A link hangs in the forked end of a crank, and this pin joins them. Depths run from the fork's outer face.

The outer prong goes from 0 to 35 mm and has a 30 mm bore. The inner prong goes from 71 to 82 mm, with a 20 mm bore from 72 mm on. Between them sit two 20 mm tapered roller bearings with their seals and a ground spacer between their inner rings, from 36.7 to 69.3 mm, then a loose spacer up to the inner bore's shoulder at 72 mm.

The pin must slide through the bearings by hand, yet hold their inner rings tight endwise so that they can't creep; about 25 kN does it. The pin goes in from the outside, and 30 mm is free past the inner prong.

The link pulls and pushes with up to 40 kN while the crank rocks. Outdoors it never goes, but coolant reaches it. One per robot, 300 a year.

With the link's 40 kN in the middle of a 42 mm span, spread over the bearings, the pin bends with about 260 Nm. On 20 mm diameter that is roughly 330 MPa, so it is turned from heat-treated 42CrMo4.

The head is 36.7 mm long and 29.96 mm across. It fills the outer bore, and its shoulder presses on the bearings. The journal is ground to 19.98 mm, which slides by hand. The far end is threaded M16. A locknut on a 3 mm washer, tightened to 80 Nm above its own running torque, pulls with 80 / (0.2 × 0.016) = 25 kN and clamps head, inner rings and both spacers against the inner prong, so the rings stay still without a press fit.

The head is round and flush with the crank, so a spanner has nothing to hold there. Two flats, 12 mm across, on the last 4 mm of the threaded end keep the pin from turning with its nut. The exposed head is painted.

A sharp corner between the journal and the head's shoulder couldn't be ground, and a crack could start there. So the corner has an undercut DIN 509 F 0.8 × 0.3, which is 2.5 mm wide and 0.3 mm deep in the journal, with a 0.8 mm radius. It also goes 0.2 mm into the shoulder, out to 24 mm across. Without that, the radius would hold the first bearing's seal, a thin disc with a 20.1 mm bore, 0.13 mm off the shoulder.

The undercut's radius ends 5.3 mm inside the span, so the pin bends there with only 20 kN × 5.3 mm = 106 Nm. On the 19.38 mm that the undercut leaves, that is about 150 MPa. Even doubled by the notch, it stays below the 330 MPa in the middle.

CAD program (CadQuery, mm):

```python
"""Crank pin."""

import math
import cadquery as cq

PILOT_PLAY = 0.04

LINK_Y = -99
EYE_HALF = 16
PRONG_IN = -70
CRANK_OUT = -152
PIN_D = 20
PIN_HEAD = 30
SEAL_DISC = 0.3
PIN_Y, PIN_SEAT = LINK_Y - EYE_HALF - SEAL_DISC, PIN_D - 0.02  # the ground pin slides through its cones by hand, and its nut clamps them
UNDERCUT_W, UNDERCUT_T, UNDERCUT_R, UNDERCUT_D = 2.5, 0.3, 0.8, 24  # DIN 509 F 0.8 x 0.3: width, depth, radius, and its diameter in the shoulder, where it is 0.2 deep so that the seal lies flat


def turned_pin(outer):
    """A shouldered link pin; z = 0 under its head, M16 at the far end."""
    head, shank = PIN_Y - outer, PRONG_IN - PIN_Y - 1
    a, journal, b = (PIN_D - PILOT_PLAY) / 2, PIN_SEAT / 2, (PIN_HEAD - PILOT_PLAY) / 2
    root, rim = journal - UNDERCUT_T, UNDERCUT_D / 2
    slope = math.radians(8)
    corner = (rim - root) * math.tan(slope)
    tangent = UNDERCUT_R / math.tan((math.pi / 2 - slope) / 2)  # from the sharp corner to each end of its arc
    return (
        cq.Workplane("XZ")
        .moveTo(0, -shank - 23)
        .lineTo(6.5, -shank - 23)
        .lineTo(8, -shank - 21.5)
        .lineTo(8, -shank)
        .lineTo(a - 0.5, -shank)
        .lineTo(a, 0.5 - shank)
        .lineTo(a, -2 * EYE_HALF - 1)
        .lineTo(journal, -2 * EYE_HALF)
        # undercut
        .lineTo(journal, -UNDERCUT_W)
        .lineTo(root, UNDERCUT_T / math.tan(math.radians(15)) - UNDERCUT_W)
        .lineTo(root, corner - tangent)
        .tangentArcPoint((root + tangent * math.cos(slope), corner - tangent * math.sin(slope)), relative=False)
        .lineTo(rim, 0)
        # head
        .lineTo(b, 0)
        .lineTo(b, head - 1)
        .lineTo(b - 1, head)
        .lineTo(0, head)
        .close()
        .revolve(360, (0, 0, 0), (0, 1, 0))
    )


p = turned_pin(CRANK_OUT)

# spanner flats hold the pin against its nut
end = PIN_Y - PRONG_IN + 1 - 23
flats = (
    cq.Workplane("XY", origin=(0, 0, end))
    .pushPoints([(-15, 0), (15, 0)])
    .rect(18, 28)
    .extrude(4)
)

result = p.cut(flats)
```
